Design the corner upright of a welded machine cabinet. Four uprights carry a 190 kg cell; assume that on an uneven floor two of them take it all. Heights count from the upright's foot. A castor plate is welded under the foot; its wheel can stand up to 76 inward of the upright's axis. A 12 mm steel deck rests on top, at 680. Rails 40 mm high butt against the two inner faces and are welded there, from 0 to 40 and from 640 to 680. The two outer faces each carry the edge of a 2 mm sheet panel, which must lie flat. Each panel is held by M5 screws from outside, at heights of 70 and 570, on the face's centre line 20 mm from the corner. Panels come off for service, so the threads must last. Dry indoor use. We need 480 a year.

Rails 40 mm high and screws 20 mm from the corner suggest a 40 mm square tube, so I saw it from 40 x 3 mm steel, 680 long, which welds readily to rails and castor plate. Strength doesn't decide the wall: half of 190 kg is 932 N, which 76 mm off the axis bends the tube with 71 N m. Over a corner, with a section modulus of some 5,000 mm³ each way, that is about 20 MPa. Welding and the panel threads do.

An M5 thread cut straight into 3 mm has fewer than four turns, too few for panels that come off often, and nobody can hold a nut inside a closed tube. So each outer face gets two 7 mm holes for blind rivet nuts, at 70 and 570. They are countersunk to 9 mm, so that the nuts' heads end flush and the sheet lies flat. The leg is the same at all four corners, turned a quarter each time.

The part in FreeCAD (millimetres):

```python
"""Frame leg."""

import FreeCAD as App
import Part
from FreeCAD import Vector

RIGHT = Vector(1, 0, 0)
BACK = Vector(0, 1, 0)
DECK_T = 12
DECK_Z = 800
TUBE, TUBE_WALL, TUBE_R = 40, 3, 4
RIVET_HOLE = 7
RIVET_HEAD = 9
CASTOR_H = 100
CASTOR_PLATE_T = 8
FRAME_LOW = CASTOR_H + CASTOR_PLATE_T
FRAME_H = DECK_Z - DECK_T - FRAME_LOW
SKIN_SCREWS = (70, 570)  # heights above the frame's foot


def rivet_holes(shape, places):
    sink = (RIVET_HEAD - RIVET_HOLE) / 2  # 90 degree countersink
    for point, way in places:
        inward = way * -1
        hole = Part.makeCylinder(RIVET_HOLE / 2, TUBE_WALL + 1, point, inward)
        head = Part.makeCone(RIVET_HEAD / 2, RIVET_HOLE / 2, sink, point, inward)
        shape = shape.cut(hole).cut(head)
    return shape


def slab(length, width, z0, z1, r):
    box = Part.makeBox(length, width, z1 - z0, Vector(-length / 2, -width / 2, z0))
    upright = [e for e in box.Edges if e.BoundBox.ZLength > (z1 - z0) / 2]
    return box.makeFillet(r, upright)


LEG_NUTS = [
    p
    for z in SKIN_SCREWS
    for p in ((Vector(TUBE / 2, 0, z), RIGHT), (Vector(0, TUBE / 2, z), BACK))
]


def box_tube(side, wall, r, length):
    outer = slab(side, side, 0, length, r)
    inner = slab(side - 2 * wall, side - 2 * wall, 0, length, r - wall)
    return outer.cut(inner)


leg = box_tube(TUBE, TUBE_WALL, TUBE_R, FRAME_H)
leg = rivet_holes(leg, LEG_NUTS)

result = leg.removeSplitter()
Part.show(result)
```
